- Holds 10 L of spray mix under a drone's body and carries two battery packs on top.
- Datum: the drone's vertical centre line, at the height of the top deck; y runs aft.
- Packs: together 178 mm wide and 200 mm long, on a tray held by M4 screws at x ±60, y −117.5 and 97.5.
- Mounts: four M5 bolts from below at x ±132, y ±75, 44 mm below the deck. The cross tubes beside them leave 324.7 mm between their faces.
- Underneath: a pump (four M4, at x −42 and 22, y −71 and −27) and a flow meter (two M4, at x 47, y −13 and 17).
- Bought necks need a 50 mm filler hole and a 25 mm outlet hole. The body overhead reaches 169 mm aft; filling must be possible behind it.
- Hard landing: 680 N down and about 465 N outwards at each mount.
- It should drain almost fully with the nose 5° down.
- 400 a year.

A hollow, closed shape at 400 a year suits rotational moulding, whose tool bears no injection pressure. HDPE stands farm chemicals and takes spin-welded necks. The wall is 3 mm.

About 10.5 L lie below the deck, which leaves air over a full load. Cheeks 21 mm high flank the packs. At the tail a chute carries the filler 226 mm aft, clear of the body. The outlet sits in a sump 9 mm below the keel, with a ramp from the tail; I estimate 0.1 L left at 5° nose-down.

Threads in 3 mm of HDPE would strip, so the wall closes over blind brass inserts: four M5 in pockets for the mounts, and eleven M4, of which one in the nose stays unused. Their flats stop turning and a groove stops pull-out.

The outward pull may bring the pocket walls to about 24 MPa, close to HDPE's yield. That needs a drop test.

CAD program (build123d, mm):

```python
"""Tank."""

import functools
from build123d import *

TANK_WALL = 3  # 10.5 L lie below the deck, so that the air over a 10 L mix reaches the vent; one room without baffles
TANK_EDGE_R, TANK_RIM_R, TANK_ROOT_R = 6, 3.5, 1.5
TANK_POOL_R = 1.4  # the melt gathers in the inside corners
KEEL, CHINE, CHEEK = -134, -66, 21
TANK_NOSE, NOSE_LEAN = -168, 0.1
BROW_Z, BROW_LEAN = -28, 0.25  # over a crease across the nose, the face leans further back
TANK_TAIL = 199
TANK_FACES = (  # a point and the outward direction of each facet of the half at +x
    ((149, 0, CHINE), (1, 0, 0.03)), ((0, TANK_NOSE, CHINE), (0, -1, NOSE_LEAN)), ((0, TANK_TAIL, CHINE), (0, 1, 0.05)),
    ((98, TANK_NOSE, CHINE), (1, -0.8, 0.05)), ((96, TANK_TAIL, CHINE), (1, 0.65, 0.05)),
    ((149, 0, CHINE), (0.96, 0, -1)), ((0, TANK_NOSE, CHINE), (0, -1, -0.8)), ((0, TANK_TAIL, CHINE), (0, 1, -0.7)),
    ((98, TANK_NOSE, CHINE), (1, -0.8, -0.75)), ((96, TANK_TAIL, CHINE), (1, 0.65, -0.75)),
    ((0, TANK_NOSE + NOSE_LEAN * (BROW_Z - CHINE), BROW_Z), (0, -1, BROW_LEAN)), ((147, 0, 2), (1, 0, 0.8)), ((0, 0, CHEEK), (0, 0, 1)), ((0, 0, KEEL), (0, 0, -1)))
TROUGH_HALF = 98
NOSE_STEPS = ((20, -128, -10), (14, -152, -19))  # half width, rear wall, floor
NOSE_PAD = (60, 93, -40, -58)  # a low pad at each front corner: inner and outer side, top, and the height where it runs out
RADAR_STEP = (63, -129, -84)  # half width, rear wall, ceiling
LEDGE_X, LEDGE_HALF, LEDGE_Z = 120, 19, -44  # pockets for the four clamps
TANK_CLAMP_Y = 75
TANK_BOLT_X = 132
CHUTE_HALF, CHUTE_FRONT, CHUTE_REAR, CHUTE_TOP, CHUTE_LIP, CHUTE_SLOPE = 46, 122, 268, 9, -18, 0.76
FILLER_Y = 226
FILLER_BORE = 50
SUMP, SUMP_HALF, SUMP_FRONT, SUMP_REAR, SUMP_RAMP = KEEL - 9, 35, -7, 54, 0.16  # its floor; the ramp drains the tail
OUTLET_Y = 23
OUTLET_BORE = 25
PUMP_X = -10
PUMP_Y = -95
PUMP_SCREWS = [(PUMP_X + x, PUMP_Y + y) for x in (-32, 32) for y in (24, 68)]
METER_X = 62
METER_Y = 2
METER_HOLES = [(-15, -15), (-15, 15)]
METER_SCREWS = [(METER_X + x, METER_Y + y) for x, y in METER_HOLES]
NOSE_INSERT_Y = -139
INSERT_SIZES = {4: (8, 10, 8.5), 5: (10, 11, 9)}  # blind inserts, which are bolted into the mould: across flats, length, depth of the thread
INSERT_GROOVE_Z, INSERT_GROOVE_W, INSERT_GROOVE_DEPTH = 4, 3, 1  # the melt fills it and locks the insert in
PACK_L = 200
PACK_Y = -10
STOP_HOLE_Y = 6.5
STOP_GAP = 1
TRAY_SCREW_X = 60
TRAY_SCREWS = [(s * TRAY_SCREW_X, PACK_Y + t * (PACK_L / 2 + STOP_GAP + STOP_HOLE_Y)) for s in (-1, 1) for t in (-1, 1)]


def faceted(faces, radius, grow, both_sides=True):
    """The block that lies behind all the faces, its edges rounded by radius, grown all over by grow."""
    with BuildPart() as block:
        Box(900, 900, 900)
        for (x, y, z), (a, b, c) in faces:
            for s in (1, -1) if a and both_sides else (1,):
                split(bisect_by=Plane((s * x, y, z), z_dir=(s * a, b, c)).offset(-radius), keep=Keep.BOTTOM)
        offset(amount=radius + grow, kind=Kind.ARC)
    return block.part


def tank_inserts():
    """Mouth, inward direction and thread of each brass insert."""
    return ([((x, y, LEDGE_Z), 1, 5) for x in (-TANK_BOLT_X, TANK_BOLT_X) for y in (-TANK_CLAMP_Y, TANK_CLAMP_Y)]
            + [((x, y, 0), -1, 4) for x, y in TRAY_SCREWS] + [((x, y, KEEL), 1, 4) for x, y in PUMP_SCREWS + METER_SCREWS]
            + [((0, NOSE_INSERT_Y, NOSE_STEPS[0][2]), -1, 4)])


def insert_blank(d):
    """An insert's outside, from its mouth at z = 0 upward: the flats keep it from turning, and the groove from pulling out."""
    flats, length, _ = INSERT_SIZES[d]
    with BuildPart() as blank:
        with BuildSketch():
            RegularPolygon(flats / 2, 6, major_radius=False, rotation=30)
        extrude(amount=length)
        add(Pos(0, 0, INSERT_GROOVE_Z) * ring(2 * flats, flats - 2 * INSERT_GROOVE_DEPTH, INSERT_GROOVE_W), mode=Mode.SUBTRACT)
    return blank.part


def insert_boss(d, wall):
    """What forms over an insert, inside the tank."""
    flats, length, _ = INSERT_SIZES[d]
    with BuildPart() as boss:
        for grow, height in ((wall + TANK_POOL_R + 0.1, wall), (wall - 0.1, length + wall)):
            with BuildSketch():
                RegularPolygon(flats / 2, 6, major_radius=False, rotation=30)
                offset(amount=grow)
            extrude(amount=height)
        fillet(boss.edges(Select.NEW).filter_by_position(Axis.Z, wall - 0.1, wall + 0.1), TANK_POOL_R)
        fillet(boss.edges().group_by(Axis.Z)[-1], wall - 0.2)
    return boss.part


def tank_insert_places(d):
    return [Location(Plane(mouth, x_dir=(1, 0, 0), z_dir=(0, 0, way))) for mouth, way, size in tank_inserts() if size == d]


@functools.cache
def tank_body(inset=0):
    """The tank's outside, or with inset its inside."""
    step_half, step_wall, ceiling = RADAR_STEP
    hollows = [faceted((((0, 0, 0), (0, 0, -1)), ((TROUGH_HALF, 0, 0), (1, 0, -0.45))), 4, inset),
               *[faceted((((0, 0, floor), (0, 0, -1)), ((half, 0, floor), (1, 0, -0.4)), ((0, wall, 0), (0, 1, -0.3))), 3, inset) for half, wall, floor in NOSE_STEPS],
               faceted((((0, 0, ceiling), (0, 0, 1)), ((step_half, 0, ceiling), (1, 0, 0.08)), ((0, step_wall, ceiling), (0, 1, 0.08))), 3, inset),
               *[faceted((((0, 0, LEDGE_Z), (0, 0, 1)), ((s * LEDGE_X, 0, LEDGE_Z), (-s, 0, 0.05)), ((0, y + LEDGE_HALF, LEDGE_Z), (0, 1, 0.05)), ((0, y - LEDGE_HALF, LEDGE_Z), (0, -1, 0.05))),
                         3, inset, both_sides=False) for s in (1, -1) for y in (-TANK_CLAMP_Y, TANK_CLAMP_Y)]]
    chute = (((CHUTE_HALF, 0, CHUTE_TOP), (1, 0, 0.03)), ((0, 0, CHUTE_TOP), (0, 0, 1)), ((0, CHUTE_FRONT, 0), (0, -1, 0.8)), ((0, CHUTE_FRONT - 30, 0), (0, -1, 0)),
             ((0, CHUTE_REAR, CHUTE_LIP), (0, 1, 0.03)), ((0, CHUTE_REAR, CHUTE_LIP), (0, CHUTE_SLOPE, -1)), ((0, 0, KEEL + 30), (0, 0, -1)), ((22, CHUTE_REAR, CHUTE_LIP), (1, 1, 0.04)))
    sump = (((0, 0, SUMP), (0, 0, -1)), ((SUMP_HALF, 0, SUMP), (1, 0, -0.2)), ((0, SUMP_FRONT, SUMP), (0, -1, -0.6)), ((0, SUMP_REAR, SUMP), (0, SUMP_RAMP, -1)),
            ((0, 0, KEEL + 20), (0, 0, 1)), ((0, TANK_TAIL - 50, 0), (0, 1, 0)))
    with BuildPart() as body:
        add(faceted(TANK_FACES, TANK_EDGE_R, -inset))
        for hollow in hollows:
            add(hollow, mode=Mode.SUBTRACT)
            fillet(body.edges(Select.NEW), TANK_POOL_R if inset else TANK_RIM_R)
        for bulge in (chute, sump):
            add(faceted(bulge, TANK_EDGE_R, -inset))
            fillet(body.edges(Select.NEW), TANK_ROOT_R + inset)
        inner, outer, top, foot = NOSE_PAD
        for s in (1, -1):
            add(faceted((((s * inner, 0, foot), (-s, 0, 0.3)), ((s * outer, 0, foot), (s, 0, 0.05)), ((0, 0, top), (0, 0, 1)), ((0, 0, CHINE - 2), (0, 0, -1)),
                         ((0, TANK_NOSE + NOSE_LEAN * (foot - CHINE), foot), (0, -1, 0.01)), ((0, TANK_NOSE + 15, 0), (0, 1, 0))), TANK_EDGE_R, -inset, both_sides=False))
        for d in INSERT_SIZES:  # the wall closes over them, and stays tight
            with Locations(*tank_insert_places(d)):
                add(insert_boss(d, inset) if inset else insert_blank(d), mode=Mode.SUBTRACT)
    return body.part


def ring(outside, inside, length):
    with BuildPart() as part:
        with BuildSketch():
            Circle(outside / 2)
            Circle(inside / 2, mode=Mode.SUBTRACT)
        extrude(amount=length)
    return part.part


with BuildPart() as tank:
    add(tank_body())
    add(tank_body(TANK_WALL), mode=Mode.SUBTRACT)
    with Locations((0, FILLER_Y, CHUTE_TOP)):
        Cylinder(FILLER_BORE / 2, 10, mode=Mode.SUBTRACT)
    with Locations((0, OUTLET_Y, SUMP)):
        Cylinder(OUTLET_BORE / 2, 10, mode=Mode.SUBTRACT)

result = tank.part
```
